Water under pressure turns a foam fan by reaction. It comes up through the fan's hollow shaft and must be shared among four spray arms that spin with it. Design the piece that joins shaft, fan and arms. Heights start at the fan's front face.

- The shaft has a 12.1 mm bore and an M20 × 1.5 outside thread from 3 to 21 mm. The fan sits against a shoulder on it and must be clamped there.
- The fan's blades reach up to 31 mm.
- The arms are 12 mm tubes of 8 mm bore, in one plane at 73 mm, at right angles to each other.
- Flow 1.3 L/s; proof pressure 12 bar.
- At 1,850 rpm each arm pulls outwards with about 300 N.
- It is fitted and removed from the front, with the arms on, while the shaft is held from behind.
- Foam solution. 120 a year.

One turned piece can be nut, manifold and arm carrier together. I make it from 304 bar, 40 mm across, so that the 304 arms weld straight to it.

The rear face clamps the fan as the M20 × 1.5 thread is tightened. Beyond the thread the bore goes on at 18.5 mm and ends blind at 81 mm, past the arms. Four 12.1 mm cross holes at 73 mm open into it. Each arm sits 9 mm deep in the wall, which takes the bending, and the weld holds the 300 N.

The four arms together offer 4 × 50 = 201 mm², more than the shaft's 115, so they don't throttle the flow. The wall is thick for its bore, so at 12 bar the hoop stress is highest at the bore, and even there only 1.2 × (40² + 18.5²) / (40² − 18.5²) = 1.9 MPa. A 27 mm hexagon on the nose takes a socket from the front.

The part in CadQuery (millimetres):

```python
"""Jet hub. The fan's front face, where the brief's heights start, is at z = 265."""

import math
import cadquery as cq

FAN_Z = 262
FAN_T = 3
JET_Z = 338
JET_D = 12
HUB_NOSE = (JET_Z + 14, JET_Z + 26)
HUB_HEX = 27


def level(z):
    return cq.Workplane("XY", origin=(0, 0, z))


def make_jet_hub():
    start = FAN_Z + FAN_T

    # turned body with its stepped bore
    hub = (
        level(start).circle(40 / 2).extrude(HUB_NOSE[0] - start)
        .cut(level(start).circle(18.5 / 2).extrude(JET_Z + 8 - start))
        .cut(level(start).circle(20 / 2).extrude(25))
        .faces("<Z or >Z").edges().chamfer(0.5)
    )

    # hexagonal nose
    hub = hub.union(
        level(HUB_NOSE[0])
        .polygon(6, HUB_HEX / math.cos(math.pi / 6))
        .extrude(HUB_NOSE[1] - HUB_NOSE[0])
    )

    # four jet holes, as two drillings right across the bore
    for plane in ("XZ", "YZ"):
        hub = hub.cut(
            cq.Workplane(plane, origin=(0, 0, JET_Z))
            .circle((JET_D + 0.1) / 2)
            .extrude(25, both=True)
        )
    return hub


result = make_jet_hub()
```
